A toy robot steers with a turret that swivels freely in its base and holds two small wheels. This is the upper part; a cover closes it from below at z 9.

In mm from the swivel axis at the floor:
- The base plate, z 9.6 to 11.2, has an opening of 40 across.
- The gear case above has its underside at z 21.5 along y 0, from where its draft lifts it by 0.5° to the front and the rear, and a 6.2 bore up to z 24.2. A gear turns above z 24.35.
- A 2 mm drive shaft runs down the axis to a pinion whose top is at z 17.4.
- The wheel axle lies along x at z 9. It is 2 across, but 3.6 from x 7.18 to 8.62, between the hub of a crown gear, 10.1 across, and the boss of a wheel. These two straddle a rib at x 7.9 and hold the axle endways. Wheels 18 across fill x 8.9 to 13.9 on each side.
- The cover's 2.3 screws are at y ±12.
- The case presses down with 2 N, and the tyres push with up to 0.87 N at the floor. Swivel friction should be near 8 mN m, without cocking.
- A lifted toy must not drop its turret or hang it on the pinion.
- 100,000 a year.

Friction and tilt settle the top. A raised ring of 10.6 to 11.5 mm radius carries the case: 2 N × 0.35 × 11 mm is 7.7 mN m. It resists 2 × 11.5 = 23 mN m of tilt, while the tyres give 0.87 × 21.5 = 19. The case's draft leaves 0.1 mm over the ring's front and rear, so the turret can rock by 0.5° before the ring bears there. Over the neck's 2.5 mm in the bore that is 0.02 mm, well within its 0.2 mm of play. The ring runs dry, and the well inside it catches the grease of the neck.

The body is an ABS cup, 38 mm across with 1.5 mm walls, injection moulded. Its 6 mm neck turns in the case, and a 2.1 mm bore guides the drive shaft. Three ribs hold the upper halves of the axle's bearings; the cover brings the lower halves.

A 42 mm flange runs 0.5 mm above the base plate. When the toy is lifted it lands there, while the neck's lower end still has 0.4 of its 0.9 mm to the pinion. Two cored posts take the cover's screws.

The model, in OpenSCAD:

```openscad
// Turret body.

$fn = 96;

DRAFT = 0.75;  // degrees, on walls and bosses; the ribs have 0.7 of it
CORE_TAPER = 0.01;  // of the pins that core screw holes, about 0.6 degrees
SMALL_SCREW = 2.3;
PLATE_Z = 9.6;
PLATE_THICKNESS = 1.6;
THRUST_RING = [10.6, 11.5];  // the gear case rests on this ring of the turret; it runs dry, and the well inside it catches the neck's grease
TURRET_R = 19;
TURRET_Z = [2.4, 20.5];
TURRET_NECK_R = 3;
TURRET_SCREW_Y = 12;
TURRET_FLANGE_R = TURRET_R + 2;
TURRET_FLANGE_THICKNESS = 1.3;
TURRET_FLANGE_GAP = 0.5;
TURRET_FLANGE_Z = PLATE_Z + PLATE_THICKNESS + TURRET_FLANGE_GAP;
PINION_GAP = TURRET_FLANGE_GAP + 0.4;  // between the turret's neck and the pinion under it, so that the flange lands first
SHAFT_D = 2;
RUNNING_BORE = 2.15;
CLOSE_BORE = 2.1;
AXLE_Z = 9;
WHEEL_X = 8.9;
WHEEL_WIDTH = 5;
TURRET_WALL = 1.5;
AXLE_RIB = 1.3;
JOURNAL_D = 3.6;
JOURNAL_X = WHEEL_X - 1;
// middle x, half length, and what runs in it
AXLE_RIBS = [
    [JOURNAL_X, 5, JOURNAL_D],
    [-JOURNAL_X, 5, SHAFT_D],
    [-WHEEL_X - WHEEL_WIDTH - 1, 3.5, SHAFT_D]
];
PINION_LENGTH = 5;
CASE_Z = [21.5, 41.8];
PINION_Z = 12.4;
OUTPUT_Z = 24.35;
TAN_DRAFT = tan(DRAFT);

top = TURRET_Z[1];
boss = PINION_Z + PINION_LENGTH + PINION_GAP;
neck = OUTPUT_Z - 0.35;
eps = 0.01;

// A box along Z that has its size at the bottom and grows toward the top
module block(width, length, height, draft = 1) {
    more = 2 * draft * TAN_DRAFT * height;
    linear_extrude(height = height, scale = [(width + more) / width, (length + more) / length])
        square([width, length], center = true);
}

// A solid of revolution from points [radius, height]
module turned(profile) {
    rotate_extrude() polygon(profile);
}

// The cored hole for a tapping screw, with its lead-in
module pilot(depth, screw) {
    r = 0.4 * screw;
    turned([[0, -0.1], [r + 0.4, -0.1], [r, 0.4], [r - CORE_TAPER * depth, depth], [0, depth]]);
}

// A boss along Z that has its radius at its free end
module post(height, radius) {
    cylinder(h = height, r1 = radius, r2 = radius + TAN_DRAFT * height);
}

// The upper half of the turret, from the axle's plane to z, with the ribs that the axle runs in
module turret_cup(z, wall) {
    r = TURRET_R;
    slope = TAN_DRAFT * (z - AXLE_Z);
    difference() {
        union() {
            turned([
                [0, z], [r - slope - 0.8, z], [r - slope, z - 0.8], [r, AXLE_Z],
                [r - TURRET_WALL, AXLE_Z], [r - TURRET_WALL - slope, z - wall], [0, z - wall]
            ]);
            for (rib = AXLE_RIBS)
                translate([rib[0], 0, AXLE_Z])
                    block(AXLE_RIB, 2 * rib[1], z - 0.5 - AXLE_Z, 0.7);
        }
        for (rib = AXLE_RIBS)
            translate([rib[0], 0, AXLE_Z])
                rotate([0, 90, 0])
                    cylinder(h = 2, d = rib[2] + RUNNING_BORE - SHAFT_D, center = true);
    }
}

// The flange, and the straight band under it that runs in the plate's opening
module flange() {
    root = TURRET_R - TURRET_WALL / 2;
    under = TURRET_FLANGE_Z;
    over = TURRET_FLANGE_Z + TURRET_FLANGE_THICKNESS;
    turned([
        [root, AXLE_Z], [TURRET_R, AXLE_Z], [TURRET_R, under], [TURRET_FLANGE_R, under],
        [TURRET_FLANGE_R - TAN_DRAFT * TURRET_FLANGE_THICKNESS, over], [root, over]
    ]);
}

module thrust_ring() {
    inner = THRUST_RING[0];
    outer = THRUST_RING[1];
    turned([[inner - 0.15, top - 0.5], [outer + 0.15, top - 0.5], [outer, CASE_Z[0]], [inner, CASE_Z[0]]]);
}

difference() {
    union() {
        turret_cup(top, TURRET_WALL);
        flange();
        thrust_ring();
        // The neck; the drive shaft runs through it
        turned([
            [0, boss], [2.6, boss], [2.7, top - 1], [TURRET_NECK_R, top - 1],
            [TURRET_NECK_R, neck - 0.4], [TURRET_NECK_R - 0.4, neck], [0, neck]
        ]);
        for (y = [-TURRET_SCREW_Y, TURRET_SCREW_Y])
            translate([0, y, AXLE_Z]) post(top - 1 - AXLE_Z, SMALL_SCREW);
    }
    turned([
        [0, boss - eps], [1.4, boss - eps], [1.4, boss], [CLOSE_BORE / 2, boss + 0.35],
        [CLOSE_BORE / 2, neck + eps], [0, neck + eps]
    ]);
    for (y = [-TURRET_SCREW_Y, TURRET_SCREW_Y])
        translate([0, y, AXLE_Z]) pilot(top - TURRET_WALL - AXLE_Z, SMALL_SCREW);
}
```
